Segment of a drone's left wing, from station 230 to 417 (mm from the centre line). y runs forward, z up.

- Section, leading edge/trailing edge/thickness: 170/2/20.2 at 230, 155/10/17.4 at 417; camber 2.8%, incidence 2.5°, mean line through the aileron hinge at y 35, z 48.5.
- Carbon passing through: 8 mm tube at y 122, z 53.7, which must slide out; for life, 4 mm tube at y 62, z 51 and 2 mm rods at y 102, z 50 and 57, all pushed in from outboard.
- Inboard neighbour: 1 mm rib at 225 to 226, with window edges at y 80 and 106.
- Outboard neighbour: two 5 mm clips, which need a 1 mm rib at 412 to 413 in this segment, with window edges at y 80 and 106; a pin from below must free them after the dry fit.
- Cables: an 8 mm square duct through both seams, its middle 16 mm behind the leading edge; the servo's lead, with its plug, comes from inboard through the ribs' windows.
- Aileron behind the hinge along the whole segment: 1.5 mm pin, ±20°, bearings at 283 to 304 and from 406 out.
- Servo 23.5 × 17 × 8, lying flat, shaft at station 244, y 75, z 50; serviced from below.
- 5.1 N m of bending at station 230.
- 0 to 60 °C.
- 12 a year.

The carbon carries the bending, so the shell only has to hold the air's shape and tie the carbon together. It is a 0.72 mm skin with a shallow triangular grid inside, printed in PA12 powder. It stands on end, so each layer is a true wing section, and powder leaves through windows in both end ribs.

The permanent rods need a bond that survives heat, because nylon grows and carbon hardly does. Each end has closed 20 mm sleeves round the two rods and the 4 mm tube, about 500 mm² in all. Epoxy goes in through 3 mm ports underneath and shows in 1.5 mm witness holes. Between the sleeves, funnelled eyes less than 50 mm apart catch the 4 mm tube as it is pushed in blind.

Two clips hook behind the neighbour's rib and hold the joint while the epoxy cures; tabs keep the skins flush. The 8 mm tube passes through plain 8.3 mm holes at the end ribs, away from the glue. The servo lies in a walled pocket, open below, with a ledge and bosses for a cover.

The model, in CadQuery:

```python
"""Inner wing left."""

import math
import cadquery as cq

SKIN = 0.72
RIB, GRID_Y = 0.72, 42  # triangular grid inside every skin: its width and first line
GRID_PITCH = 30
GRID_DEPTH = 1.4
EDGE, CAMBER, INCIDENCE = 0.9, 0.028, 2.5  # trailing edge
SEAMS = (97, 230, 417, 607)
HINGE_Y, HINGE_Z = 35, 48.5
PANEL = [(SEAMS[0], 177, -2, 21.5, 0), (SEAMS[1], 170, 2, 20.2, 0), (SEAMS[2], 155, 10, 17.4, 0), (SEAMS[3], 137, 22, 13.8, 0)]
PLAY, LEAD_IN = 0.3, 0.4
END_PLAY = 4
MAIN_Y = 122
MAIN_Z = 53.7
MAIN_D = 8
MAIN_END = 440
CAP_Y, CAP_ZS, CAP_D, CAP_SPAN = 102, (50, 57), 2, (103, 626)
REAR_Y = 62
REAR_Z = 51
REAR_D = 4
REAR_SPAN = (51, 626)
RECESS, END_RIB, MID_RIB = 4, 1, 185
BOND, BOND_WEB, GLUE_PORT, WITNESS = 20, 1, 3, 1.5  # the sleeves in which caps and rear spar are bonded, and their two holes in the underside
TIP_SEATS = SEAMS[3] + BOND
GUIDE_XS, GUIDE_LONG, FUNNEL = (153, MID_RIB, 300, 346, 487, 534), 2.4, (6.6, 1.4)  # the rear spar's guides between the sleeves; their mouth and its depth
CHANNEL_MOUTH = 0.85  # the open side of a rod's channel, in rod diameters
POSTS = [(58, 66), (80, 85), (98.5, 106), (115.5, 128.5)]  # what stands between an end rib's windows
DUCT, DUCT_BEHIND = 8, 16  # square cable duct, and its middle behind the leading edge
CLIP_WIDE, CLIP_THICK, BARB, CLIP_PLAY = 5, 0.9, 0.7, 0.2
CLIP_EDGES, RELEASE_HOLE = [(POSTS[1][0], 1), (POSTS[2][1], -1)], 3  # the posts' edges that a joint's clips hook over, and which way
TAB_YS, BOSSES = (69, 92, 112), [POSTS[0], POSTS[3]]
HINGE_GAP = 0.5
HINGE_LIP = 2.2
PIN_HOLE = 1.8
KNUCKLE_LAND = 5
AILERON = (SEAMS[1], 575)
AILERON_KNUCKLES = [(283, 304), (406, 427), (528, 548)]
AILERON_LINK_X = 244
ROD_LENGTH = 40
AILERON_SERVO_RISE = 1.6
SERVO_BACK, SERVO_FRONT, SERVO_THICK, SERVO_TALL, SERVO_SHOULDER = 5.5, 18, 8, 17, 3
COVER_SCREWS = [(23.2, 6), (-1.5, 10)]
WING_HINGE = cq.Location((0, HINGE_Y, HINGE_Z))
WING_BAY = WING_HINGE * cq.Location((AILERON_LINK_X, math.sqrt(ROD_LENGTH**2 - AILERON_SERVO_RISE**2), AILERON_SERVO_RISE))


def block(x0, x1, y0, y1, z0, z1):
    return cq.Solid.makeBox(abs(x1 - x0), abs(y1 - y0), abs(z1 - z0), cq.Vector(min(x0, x1), min(y0, y1), min(z0, z1)))


def rod(d, a, b, d_end=None):
    """A cylinder, or a cone, from the point a to the point b."""
    a = cq.Vector(a)
    way = cq.Vector(b) - a
    if d_end and abs(d_end - d) > 0.01:
        return cq.Solid.makeCone(d / 2, d_end / 2, way.Length, a, way)
    return cq.Solid.makeCylinder(d / 2, way.Length, a, way)


def along_x(d, x0, x1, y=0, z=0, d_end=None):
    return rod(d, (x0, y, z), (x1, y, z), d_end)


def along_z(d, z0, z1, x=0, y=0):
    return rod(d, (x, y, z0), (x, y, z1))


def lead_in(d, mouth, way):
    """The chamfer at the mouth of a bore that runs in along way."""
    mouth, way = cq.Vector(mouth), cq.Vector(way)
    return rod(d + 4 * LEAD_IN, mouth - way * LEAD_IN, mouth + way * (2 * LEAD_IN), d - 2 * LEAD_IN)


def prism(points, way):
    face = cq.Face.makeFromWires(cq.Wire.makePolygon(points, close=True))
    return cq.Solid.extrudeLinear(face, cq.Vector(way))


def placed(frame, shapes):
    return [shape.moved(frame) for shape in shapes]


OUTER, INNER, CORE = range(3)  # outside of the skin, inside of the skin, crest of the ribs
STEPS = 6
INNER_STEPS = 8


def half_depth(thick, f):
    """Half the thickness of a NACA four-digit section at the fraction f of its chord."""
    return 5 * thick * (0.2969 * math.sqrt(f) - 0.126 * f - 0.3516 * f**2 + 0.2843 * f**3 - 0.1036 * f**4) + EDGE / 2 * f


def cambered(row, y):
    """Height of the wing's mean line, which passes through the aileron hinge at every station."""
    _, le, te, _, rise = row

    def arch(at):
        f = (le - at) / (le - te)
        return CAMBER * (le - te) * f * (1 - f) * (4.9 - 2 * f)

    return HINGE_Z + rise + (y - HINGE_Y) * math.tan(math.radians(INCIDENCE)) + arch(y) - arch(HINGE_Y)


def row_at(rows, x):
    a, b = next((pair for pair in zip(rows, rows[1:]) if x <= pair[1][0]), rows[-2:])
    return [u + (v - u) * (x - a[0]) / (b[0] - a[0]) for u, v in zip(a, b)]


def depth_at(rows, x, y):
    _, le, te, thick, _ = row_at(rows, x)
    return half_depth(thick, (le - y) / (le - te))


def last_fraction(thick, least):
    """The part of a section's chord behind which less than least is left to each side."""
    return max(k / 1000 for k in range(300, 1001) if half_depth(thick, k / 1000) >= least)


def foil(row, sunk=0, least=0):
    """Points of a wing section, from the lower trailing edge round the nose. It is thinner by sunk, and ends where less than least is left."""
    x, le, te, thick, _ = row
    end = last_fraction(thick, least)
    points = []
    for k in range(-STEPS, STEPS + 1):
        f = end * (k / STEPS) ** 2
        y = le - (le - te) * f - 1.5 * sunk * max(1 - f / 0.3, 0) ** 2
        depth = half_depth(thick, f) * (1 - sunk / half_depth(thick, max(f, 0.3)))
        points.append(cq.Vector(x, y, cambered(row, y) + math.copysign(depth, k)))
    return points


def spline(points):
    return cq.Edge.makeSpline(points, parameters=list(range(len(points))), scale=False)


def on_skin_curve(row, least):
    """Points of a wing section's outer curve itself, so that the wall under it comes out even."""
    end = math.sqrt(last_fraction(row[3], least))
    return spline(foil(row)).positions([STEPS * (1 + end * k / INNER_STEPS) for k in range(-INNER_STEPS, INNER_STEPS + 1)], mode="parameter")


def moved_in(rings, depth, nose=0):
    """The points of a loft's two sections, moved square to its surface; the one on a leading edge goes further by nose."""
    root, tip = rings

    def normal(ring, k):
        along = ring[min(k + 1, len(ring) - 1)] - ring[max(k - 1, 0)]
        return along.cross(tip[k] - root[k]).normalized()

    return [[p - normal(ring, k) * (depth + nose * (k == INNER_STEPS)) for k, p in enumerate(ring)] for ring in rings]


def in_section(outside, inside):
    """The point in the plane of its own section that lies as deep under the surface as inside does."""
    shift = inside - outside
    flat = cq.Vector(0, shift.y, shift.z)
    return outside + flat * (shift.Length / flat.Length) ** 2


def wing_sections(rows, layer):
    if layer == OUTER:
        return [foil(r) for r in rows]
    if layer == CORE:
        return [foil(r, GRID_DEPTH, GRID_DEPTH + 0.3) for r in rows]
    outside = [on_skin_curve(r, SKIN + 0.3) for r in rows]
    return [list(map(in_section, *rings)) for rings in zip(outside, moved_in(outside, SKIN, 0.15))]


def wing_form(rows, layer):
    wires = [cq.Wire.assembleEdges([spline(r), cq.Edge.makeLine(r[-1], r[0])]) for r in wing_sections(rows, layer)]
    return cq.Solid.makeLoft(wires, True)


def rib_grid(x0, x1, y0, y1, first=GRID_Y):
    """Walls on a triangular grid, standing between x0 and x1 and from y0 to y1; first is the y of one of its lines."""
    side, radius = 2 * GRID_PITCH / math.sqrt(3), 2 * GRID_PITCH / 3 - RIB
    rows = range(math.floor((y0 - first) / GRID_PITCH), math.ceil((y1 - first) / GRID_PITCH))
    columns = range(math.floor(2 * x0 / side), math.ceil(2 * x1 / side) + 1)
    windows = []
    for i in columns:
        for j in rows:
            odd = (i + j) % 2
            x, y = i * side / 2, first + GRID_PITCH * (j + (1 if odd else 2) / 3)
            angles = [math.radians((90 if odd else -90) + turn) for turn in (0, 120, 240)]
            windows.append(prism([cq.Vector(x + radius * math.cos(a), y + radius * math.sin(a), -21) for a in angles], (0, 0, 152)))
    return block(x0, x1, y0, y1, -20, 130).cut(*windows).Solids()


def ribbed_room(inner, core, walls, solid):
    """The air inside a skin. The core cuts the walls down to shallow ribs; solid is what else stands inside."""
    ribs = walls[0].fuse(*walls[1:]).clean().cut(core).clean()
    room = inner.cut(ribs, *solid).clean()
    return max(room.Solids(), key=lambda s: s.Volume())  # closed crumbs between the ribs print solid


def clip(catch, way, over, length):
    """A snap arm that comes along way from its root, length behind the edge at catch, and hooks BARB past that edge toward over."""
    catch, way, over = cq.Vector(catch), cq.Vector(way), cq.Vector(over)
    outline = [(-length - 1, 1), (-length, 1), (-length, -0.1), (CLIP_PLAY, -0.1), (CLIP_PLAY, BARB),
               (0.9, BARB), (3, -0.2), (3, -0.1 - CLIP_THICK), (-length - 1, -0.1 - CLIP_THICK)]
    wide = way.cross(over) * CLIP_WIDE
    return prism([catch + way * a + over * b - wide * 0.5 for a, b in outline], wide)


def rib_at(seam, side):
    """The two faces of the recessed end rib on that side of a seam."""
    return sorted((seam + side * RECESS, seam + side * (RECESS + END_RIB)))


def rib_posts(x0, x1, posts=POSTS):
    return [block(x0, x1, y0, y1, 30, 75) for y0, y1 in posts]


def spar_bosses(seam, side):
    """Long seats for both spar tubes, which also butt against the next segment."""
    return rib_posts(seam - side, seam + side * (RECESS + END_RIB), BOSSES)


def duct_at(seam):
    row = row_at(PANEL, seam)
    return row[1] - DUCT_BEHIND, cambered(row, row[1] - DUCT_BEHIND)


def duct_mouth(seam, side):
    (y, z), r = duct_at(seam), DUCT / 2 + RIB
    return [block(*rib_at(seam, side), y - r, y + r, 30, 75), block(seam + side, seam + side * (RECESS + 0.5), y - r, y + r, z - r, z + r)]


def duct_hole(seam):
    (y, z), r = duct_at(seam), DUCT / 2
    return block(seam - 6, seam + 6, y - r, y + r, z - r, z + r)


def channel(d, x0, x1, y, z=0):
    """Guides a carbon rod and keeps it from buckling. It is open aft, so that the powder comes out."""
    mouth = CHANNEL_MOUTH * d / 2
    return along_x(d + PLAY + 2 * RIB, x0, x1, y, z).cut(block(x0, x1, y - d - 1, y - RIB, z - mouth, z + mouth))


def spar_web(x0, x1):
    """The shear web, with a channel for each spar cap."""
    return [block(x0, x1, CAP_Y - RIB / 2, CAP_Y + RIB / 2, 30, 65), *(channel(CAP_D, x0, x1, CAP_Y, z) for z in CAP_ZS)]


def glue_ports(x, way, grown=0):
    """From the underside into the middle of the sleeves that begin at x, and a witness hole near their end. The caps' port passes both sides of the lower cap."""
    return [along_z(d + 2 * grown, 30, top + grown, x + way * at, y)
            for y, top in ((REAR_Y, REAR_Z), (CAP_Y, CAP_ZS[1])) for d, at in ((GLUE_PORT, BOND / 2), (WITNESS, BOND - 2.5))]


def bond_seats(x, way):
    """A closed sleeve round each cap and the rear spar, on webs to both skins."""
    end = x + way * BOND
    return [along_x(REAR_D + PLAY + 2 * RIB, x, end, REAR_Y, REAR_Z), *(along_x(CAP_D + PLAY + 2 * RIB, x, end, CAP_Y, z) for z in CAP_ZS),
            *(block(x, end, y - BOND_WEB / 2, y + BOND_WEB / 2, 30, top) for y, top in ((REAR_Y, 60), (CAP_Y, 65))), *glue_ports(x, way, RIB)]


def guide(x):
    """A post with an eye for the rear spar."""
    return [block(x, x + RIB, REAR_Y - 2.5, REAR_Y + 2.5, 30, 60), along_x(FUNNEL[0] + 1, x, x + GUIDE_LONG, REAR_Y, REAR_Z)]


def funnel(x):
    """The mouth of the guide at x; it looks outboard."""
    (mouth, deep), face = FUNNEL, x + GUIDE_LONG
    flare = (mouth - REAR_D - PLAY) / deep
    return along_x(mouth + flare, face + 1, face - deep - 0.5, REAR_Y, REAR_Z, REAR_D + PLAY - flare / 2)


def rod_lead_ins(cap_x, rear_x, way):
    return [lead_in(REAR_D + PLAY, (rear_x, REAR_Y, REAR_Z), (way, 0, 0)), *(lead_in(CAP_D + PLAY, (cap_x, CAP_Y, z), (way, 0, 0)) for z in CAP_ZS)]


def main_lead_ins(*xs, way=1):
    return [lead_in(MAIN_D + PLAY, (x, MAIN_Y, MAIN_Z), (way, 0, 0)) for x in xs]


def rod_ways(x0, x1):
    """What carries caps and rear spar from the end rib's face at x0 to the one at x1, and what is cut out of it. The rods come in from outboard."""
    guides = [x0 + BOND, *(x for x in GUIDE_XS if x0 < x < x1)]
    return ([*bond_seats(x0, 1), *bond_seats(x1, -1), *spar_web(x0 + BOND, x1 - BOND), *(shape for x in guides for shape in guide(x))],
            [*glue_ports(x0, 1), *glue_ports(x1, -1), *map(funnel, guides)])


def spar_holes():
    return [along_x(MAIN_D + PLAY, -MAIN_END - END_PLAY, MAIN_END + END_PLAY, MAIN_Y, MAIN_Z),
            along_x(REAR_D + PLAY, REAR_SPAN[0] - END_PLAY, TIP_SEATS + PLAY, REAR_Y, REAR_Z),
            *(along_x(CAP_D + PLAY, CAP_SPAN[0] - PLAY, TIP_SEATS + PLAY, CAP_Y, z) for z in CAP_ZS)]


def skin_tabs(seam):
    """They keep the two skins flush."""
    row, parts = row_at(PANEL, seam), []
    outline = [(4.5, 0.4), (0.3, 0.4), (0.3, SKIN + 0.2), (-2, SKIN + 0.2), (-3, SKIN + 0.4), (-3, SKIN + 1.25), (4.5, SKIN + 1.5)]
    for y in TAB_YS:
        for up in (1, -1):
            start, end = [cq.Vector(seam, at, cambered(row, at) + up * depth_at(PANEL, seam, at)) for at in (y - 2, y + 2)]
            across = end - start
            inward = cq.Vector(up, 0, 0).cross(across).normalized() * -1
            parts.append(prism([start + cq.Vector(a, 0, 0) + inward * b for a, b in outline], across))
    return parts


def joint_clips(seam):
    """At a bonded seam: two clips that hook behind the next rib inboard, and the skin's tabs."""
    row, reach = row_at(PANEL, seam), 2 * RECESS + END_RIB
    return [*(clip((seam - RECESS - END_RIB, y, cambered(row, y)), (-1, 0, 0), (0, way, 0), reach) for y, way in CLIP_EDGES), *skin_tabs(seam)]


def release_holes(seam):
    """In the underside, inboard of a bonded seam: after the dry fit, a pin through each levers its clip clear."""
    return [along_z(RELEASE_HOLE, 30, cambered(row_at(PANEL, seam), y), rib_at(seam, -1)[0] - 2.5, y + 0.4 * way) for y, way in CLIP_EDGES]


def wing_hinge_radius(x):
    return depth_at(PANEL, min(x, AILERON[1]), HINGE_Y)


def barrel(radius, a, b, less=0):
    return along_x(2 * (radius(a) - less), a, b, d_end=2 * (radius(b) - less))


def between(span, knuckles):
    ends = [span[0], *(x for knuckle in knuckles for x in knuckle), span[1]]
    return [(a, b) for a, b in zip(ends[::2], ends[1::2]) if b > a]


def hinge_cut(span, knuckles, radius):
    """What a fixed surface gives up for its flap: all behind the hinge but the knuckles, and a cove between them."""
    room = block(*span, -60, 0, -15, 15).cut(*(barrel(radius, a, b, HINGE_GAP) for a, b in knuckles)).clean()
    for a, b in between(span, knuckles):
        room = room.fuse(block(a, b, -1, HINGE_LIP, -15, 15), barrel(radius, a, b)).clean()
    return room


def hinge_bar(x0, x1, span, knuckles, radius):
    """Closes a fixed surface toward its flap: it carries the knuckles, and follows each cove with one wall."""
    return [block(x0, x1, -60, HINGE_LIP + RIB, -15, 15), *(barrel(radius, a - RIB, b + RIB, -RIB - 0.03) for a, b in between(span, knuckles))]


def knuckle_slots(spans):
    """Powder falls out of the pin's hole through these, underneath."""
    return [block(a + KNUCKLE_LAND, b - KNUCKLE_LAND, -0.7, 0.7, -15, 0) for a, b in spans]


def bay_walls(top):
    """Ledge, pocket walls and screw bosses round a servo that lies flat, its shaft inboard."""
    return [block(-6, 27.2, -9, 21, -12, -3.1), block(-3.9, SERVO_SHOULDER + SERVO_TALL + 1, -7.4, SERVO_FRONT + 1, -5, top),
            *(along_z(5.4, -5, top, x, y) for x, y in COVER_SCREWS)]


def cover_zone():
    return block(-5, 26.4, -8, 20, -14, -SERVO_THICK / 2)


def bay_cuts():
    """Seats of cover, servo and arm, and a way inboard that is wide enough for the lead's plug."""
    face, high = SERVO_SHOULDER, SERVO_THICK / 2 + 0.1
    return [cover_zone(), block(face - 0.1, face + SERVO_TALL + 0.1, -SERVO_BACK - 0.1, SERVO_FRONT + 0.1, -6, high), block(-3, face, -6.5, 6.5, -6, high),
            block(-7, face + 15, SERVO_FRONT - 4.5, SERVO_FRONT + 5, -3.1, high), *(along_z(1.7, -6, 2.6, x, y) for x, y in COVER_SCREWS)]


def hinged_segment(rows, more, cuts):
    """A wing segment that carries an aileron; more is what else stands inside it, cuts what else is taken out."""
    x0, x1 = rows[0][0], rows[1][0]
    inboard, outboard, clips = rib_at(x0, 1), rib_at(x1, -1), joint_clips(x0)
    span, (seats, ports) = (AILERON[0] - 1, AILERON[1]), rod_ways(inboard[0], outboard[1])
    walls = [*rib_grid(inboard[0], outboard[1], GRID_Y - RIB / 2, rows[0][1] + 2, GRID_Y),
             block(*inboard, -20, 190, 30, 75), block(*outboard, -20, 190, 30, 75)]
    solid = [*rib_posts(*inboard), *rib_posts(*outboard), *seats, *duct_mouth(x0, 1), *clips, *more,
             *placed(WING_HINGE, hinge_bar(x0 - 1, x1 + 1, span, AILERON_KNUCKLES, wing_hinge_radius))]
    room = ribbed_room(wing_form(rows, INNER), wing_form(rows, CORE), walls, solid)
    return (
        wing_form(rows, OUTER)
        .cut(hinge_cut(span, AILERON_KNUCKLES, wing_hinge_radius).moved(WING_HINGE)).clean()
        .cut(*spar_holes(), *ports, *rod_lead_ins(outboard[1], outboard[1], -1), duct_hole(x0), *release_holes(x1),
             along_x(PIN_HOLE, x0 - 1, x1 + 1).moved(WING_HINGE), *cuts).clean()
        .cut(*placed(WING_HINGE, knuckle_slots(AILERON_KNUCKLES[::2]))).clean()
        .fuse(*clips).clean()
        .cut(room).clean()
    )


def make_inner_wing_right():
    return hinged_segment(PANEL[1:3], [*placed(WING_BAY, bay_walls(5)), *spar_bosses(SEAMS[1], 1), *duct_mouth(SEAMS[2], -1)],
                          [*placed(WING_BAY, bay_cuts()), duct_hole(SEAMS[2]), *main_lead_ins(SEAMS[1], rib_at(SEAMS[2], -1)[0])])


piece = make_inner_wing_right()

result = cq.Workplane(obj=piece.mirror("YZ"))
```
